An angle sensor reads the position of a geared hip joint from a disc magnet, 6 mm in diameter and 2.5 thick, on the joint's axis. This part holds that magnet in the steel output carrier, in a round seat 16 mm in diameter and 3.8 deep, open toward the sensor. The magnet's outer face must stand 1 mm proud of the carrier's face, and its field, which lies across the diameter, must not be drawn off into the steel. The joint turns at no more than 50 rpm and puts no load on the part. Grease lies behind the carrier; there are two joints in a device, so 1,200 are needed a year.

Steel close to the magnet would short-circuit its field, so the holder is a non-magnetic spacer. Aluminium 6061-T6 does that and turns quickly from bar.

It fills the seat: 15.92 mm in diameter and 3.8 thick, which leaves 0.04 mm all round for adhesive. The magnet sits in a pocket 6.1 mm wide and 1.5 deep, so 1 mm stands proud. That puts 5 mm between magnet and steel at the side and 2.3 mm of aluminium behind it.

Rim and pocket are turned in one chucking, because any offset between them would show as an angle error. The blank is then parted off and its back faced in a collet. A 0.3 mm chamfer there leads it into the seat.

The model, in build123d:

```python
"""Magnet holder."""

from functools import cache
from build123d import *

MAGNET_T = 2.5
MAGNET_SEAT = 6.1
HOLDER_D = 15.92
HOLDER_T = 3.8
MAGNET_PROUD = 1


def turned(*points):
    """A solid of revolution through (diameter, z) points."""
    with BuildPart() as body:
        with BuildSketch(Plane.XZ):
            Polygon(*[(d / 2, z) for d, z in points], align=None)
        revolve(axis=Axis.Z)
    return body.part


@cache
def make_magnet_holder():
    floor = MAGNET_T - MAGNET_PROUD
    with BuildPart() as holder:
        add(turned((0, floor), (MAGNET_SEAT, floor), (MAGNET_SEAT, 0), (HOLDER_D, 0), (HOLDER_D, HOLDER_T - 0.3), (HOLDER_D - 0.6, HOLDER_T), (0, HOLDER_T)))
    return holder.part


result = make_magnet_holder()
```
